Design the upright axle for a camera's filter wheel. All heights are below the wheel's underside.

The wheel is aluminium, 6 mm thick, with a 10 mm centre bore and three M3 × 10 screws on an 8.5 mm radius, put in from above. It must run true and come off without disturbing the drive. A bought pulley, 16 mm high with an 8 mm bore, sits from 5 to 21 mm. Its two M4 set screws are at 17.5 mm, a quarter turn apart. From 21 to 36 mm the axle turns in a bronze bearing with an 8 mm bore. The wheel must not lift out of it; there is free room underneath.

A stepper of 0.26 N m drives the pulley through a 3:1 belt, so up to 0.78 N m reaches the wheel. It turns slowly, indoors, a fraction of a turn at a time. 300 a year.

Wheel, pulley and bearing sit in line on one turned piece. It is stainless 303, which cuts freely and needs no coating that would change the fits. The 25 mm bar's full diameter stays as the flange.

The wheel lies on this flange, 5 mm thick, and is centred by a 9.96 mm spigot. The spigot is 5 mm high, so it stays below the wheel's top face. Three tapped M3 holes get 4 mm of screw. They share the torque at 0.78/(3 × 0.0085) = 31 N each, and the wheel comes off with the pulley left in place.

Below the flange the shaft is 7.96 mm, which gives 0.04 mm of play in the bearing. A flat, 6 mm long, faces one of the pulley's set screws so that it can't slip round.

A groove for a 6 mm clip begins at 36.2 mm, 0.2 below the bearing, so the axle turns freely but can't lift out. Another 3 mm of shaft backs the groove.

The part in CadQuery (millimetres):

```python
"""Wheel axle."""

import cadquery as cq

AXLE_D, AXLE_PLAY, SPIGOT_D, HUB_D, HUB_T, HUB_HOLES_R, AXLE_L = 8, 0.04, 10, 25, 5, 8.5, 35
BEARING_L = 10
CLIP_D = 6
CLIP_GROOVE = 0.8
PULLEY_H = 16
SET_SCREW_Z, FLAT_L, FLAT_DEEP = 3.5, 6, 0.5
CHAMFER = 0.5
CLIP_Z = -(2 * HUB_T + PULLEY_H + BEARING_L + 0.2)
FLAT_Z = SET_SCREW_Z - HUB_T - PULLEY_H

spigot = cq.Workplane("XY").circle((SPIGOT_D - AXLE_PLAY) / 2).extrude(HUB_T)
hub = cq.Workplane("XY").circle(HUB_D / 2).extrude(-HUB_T)
shaft = cq.Workplane("XY").circle((AXLE_D - AXLE_PLAY) / 2).extrude(-(HUB_T + AXLE_L))

flat = cq.Workplane("XY").box(2, AXLE_D, FLAT_L).translate((FLAT_DEEP - AXLE_D / 2 - 1, 0, FLAT_Z))
groove = (
    cq.Workplane("XY", origin=(0, 0, CLIP_Z))
    .circle(CLIP_D)
    .circle(CLIP_D / 2)
    .extrude(-CLIP_GROOVE)
)
hub_screws = (
    cq.Workplane("XY", origin=(0, 0, -HUB_T))
    .polarArray(HUB_HOLES_R, 0, 360, 3)
    .circle(3 / 2)
    .extrude(2 * HUB_T)
)

axle = (
    hub.union(spigot)
    .union(shaft)
    .faces("<Z or >Z")
    .edges()
    .chamfer(CHAMFER)
    .cut(flat)
    .cut(groove)
    .cut(hub_screws)
)

result = axle
```
